- Closes the open side of a cam drive's cast-iron housing; carries one camshaft bearing. 300 a year.
- Datum: outer face, lower left corner; (x, z) in mm. The box is 270 × 200, with 5 mm recesses at x 148–228, top and bottom.
- Housing: M6 threads at (9,27), (9,100), (21,189), (138,189), (215,189), (260,189), (260,100), (260,11), (215,11), (138,11); 10 mm dowels at (9,77), (254,27); gasket.
- Bearing cartridge: 75 mm, centre (170,99), in line with the rear wall's. Its collar bears on the inner face, and its outer end stands 4 mm proud of the outer face. It is turned for setting, then locked from the top recess.
- Lever pivot: 12 mm pin at (240,45), entering 9 mm.
- Motor bracket: flat, M6 screws at x 99 and 243, z 28 and 139; 50 N m.
- Cartridge load: 1.3 kN radial, 0.55 kN outward.
- A lever moves 19 mm behind the outer face.
- Oil stands inside up to z 100; no leaks.

Two axes must line up with seats in the housing, so accuracy of position decides most of this part. It is sand cast in iron, which expands with the housing, and stress relieved before machining. The 75 mm bore and the pivot seat are cut in one set-up.

The dowel holes are reamed with the cover aligned on its own housing, so their 250 mm spacing needs no close tolerance. The cover's holes are then eased to 10.02 mm, to slip off the pins.

The plate is 15 mm thick. The pivot seat is 10.5 mm deep and leaves 4.5 mm of metal. The bracket's threads are blind too, and their drill points stop 2.5 mm short of the inner face. Each bracket screw carries 50/(4 × 0.091) = 137 N.

A hole with an M8 thread at its mouth runs from the top recess to the bore, for a screw and rod that clamp the cartridge. Screw heads are sunk 6.5 mm, so the bracket lies flat, provided that it has an opening of over 75 mm round the proud cartridge. The lower edge has a 5 mm pocket.

Closed counterbores at (215,189) and (215,11) would leave only 0.5 mm of iron toward the recesses, which would chip. Both are therefore cut open to the recess, 11 mm wide; the 10 mm screw heads keep their full seat.

The part in CadQuery (millimetres):

```python
"""Side cover."""

import math
import cadquery as cq

SLIP = 0.02
BREAK = 0.3  # on the cut edges that a hand meets
LENGTH = 270
HEIGHT = 200
EDGE = 1.5
LEAD_IN = 0.5
RECESS_X0, RECESS_X1, RECESS, RECESS_R = 148, 228, 5, 3
IN_X = 170
IN_Z = 100
COVER_T = 15
POCKET_TOP, POCKET_DEPTH, POCKET_R, POCKET_FILLET = 22, 5, 8, 3
POCKET_SCREW = (215, 11)
TOP_SCREW = (215, 189)
FACE_SCREWS = [(21, 189), (138, 189), TOP_SCREW, (260, 189), (260, 100), (260, 11), (138, 11), (9, 27), (9, 100)]
M6_CLEAR, M6_SINK, M6_SINK_DEPTH = 6.6, 11, 6.5
DOWELS, DOWEL_D = [(9, 77), (254, 27)], 10
BRACKET_HOLES = [(x, z) for x in (99, 243) for z in (28, 139)]  # M6, for the drive's bracket
BRACKET_THREAD = (6, 5, 9, 11)  # thread, tap drill, thread depth, drill depth
CARTRIDGE_D = 75
ECCENTRIC = 1
CARTRIDGE_Z = IN_Z - ECCENTRIC
LOCK_Y = 8
LOCK_THREAD = (8, 6.8, 15)
PIVOT_X = 240
PIVOT_Z = 45
PIVOT_D = 12
PIVOT_COVER_DEPTH = 10.5


def turned(*points):
    """A round piece, from the (diameter, z) corners of its half section."""
    return cq.Workplane("XZ").polyline([(d / 2, z) for d, z in points]).close().revolve(360, (0, 0, 0), (0, 1, 0)).val()


def point_length(d):
    return d / 2 / math.tan(math.radians(59))


def tapped(d, core, depth, drill_depth):
    """A blind tapped hole along -z, with the drill's point and the break round its mouth."""
    return turned(
        (0, 0),
        (d + 2 * BREAK, 0),
        (d, -BREAK),
        (d, -depth),
        (core, -depth),
        (core, -drill_depth),
        (0, -drill_depth - point_length(core)),
    )


def screw_hole():
    """A counterbored M6 hole along -z, with the break round its mouth."""
    return turned(
        (0, 0),
        (M6_SINK + 2 * BREAK, 0),
        (M6_SINK, -BREAK),
        (M6_SINK, -M6_SINK_DEPTH),
        (M6_CLEAR, -M6_SINK_DEPTH),
        (M6_CLEAR, -2 * COVER_T),
        (0, -2 * COVER_T),
    )


def run_out(way):
    """Opens a counterbore to the recess above it (1) or below it (-1), with the break along its mouth."""
    right = [(M6_SINK / 2 + BREAK, 0), (M6_SINK / 2, -BREAK), (M6_SINK / 2, -M6_SINK_DEPTH)]
    left = [(-x, z) for x, z in reversed(right)]
    return cq.Workplane("XZ").polyline(right + left).close().extrude(-way * M6_SINK).val()


def in_front(tool, points, y=0):
    """The tool at each (x, z), going into the cover from this y."""
    return cq.Workplane("XZ", origin=(0, y, 0)).pushPoints(points).eachpoint(lambda loc: tool.moved(loc), True)


recesses = (
    cq.Workplane("XZ")
    .pushPoints([((RECESS_X0 + RECESS_X1) / 2, z) for z in (0, HEIGHT)])
    .rect(RECESS_X1 - RECESS_X0, 2 * RECESS)
    .extrude(-COVER_T)
    .edges("|Y")
    .fillet(RECESS_R)
)

pocket = (
    cq.Workplane("XZ", origin=((RECESS_X0 + RECESS_X1) / 2, POCKET_DEPTH, 0))
    .rect(RECESS_X1 - RECESS_X0, 2 * POCKET_TOP)
    .extrude(2 * POCKET_DEPTH)
    .edges("|Y")
    .fillet(POCKET_R)
    .edges(">Y")
    .fillet(POCKET_FILLET)
)

cover = (
    cq.Workplane("XZ")
    .rect(LENGTH, HEIGHT, centered=False)
    .extrude(-COVER_T)
    .edges("|Y")
    .chamfer(EDGE)
    .cut(recesses)
    .edges("<Y")
    .chamfer(EDGE)
)

# The four edges across the box where the pads end.
cover = (
    cover.edges("|Y")
    .filter(lambda e: round(e.Center().x) in (RECESS_X0, RECESS_X1) and round(e.Center().z) in (0, HEIGHT))
    .chamfer(BREAK)
)

# The pocket, and the break round its mouth.
cover = (
    cover.cut(pocket)
    .edges(cq.selectors.BoxSelector((RECESS_X0 - 0.1, -0.1, RECESS), (RECESS_X1 + 0.1, 0.1, POCKET_TOP + 0.1)))
    .chamfer(BREAK)
)

cover = (
    cover.cut(in_front(screw_hole(), FACE_SCREWS))
    .cut(in_front(screw_hole(), [POCKET_SCREW], POCKET_DEPTH))
    .cut(in_front(run_out(1), [TOP_SCREW]))
    .cut(in_front(run_out(-1), [POCKET_SCREW], POCKET_DEPTH))
    .cut(in_front(tapped(*BRACKET_THREAD), BRACKET_HOLES))
    .copyWorkplane(cq.Workplane("XZ"))
    .pushPoints(DOWELS)
    .cskHole(DOWEL_D + SLIP, M6_SINK, 90)
    .copyWorkplane(cq.Workplane("ZX", origin=(IN_X, COVER_T, CARTRIDGE_Z)))
    .cskHole(CARTRIDGE_D, CARTRIDGE_D + 2 * LEAD_IN, 90)
    .copyWorkplane(cq.Workplane("ZX", origin=(PIVOT_X, COVER_T, PIVOT_Z)))
    .cskHole(PIVOT_D, PIVOT_D + 2 * LEAD_IN, 90, PIVOT_COVER_DEPTH)
)

lock = tapped(*LOCK_THREAD, HEIGHT - RECESS - IN_Z).translate(cq.Vector(IN_X, LOCK_Y, HEIGHT - RECESS))

result = cover.cut(cq.Workplane(obj=lock))
```
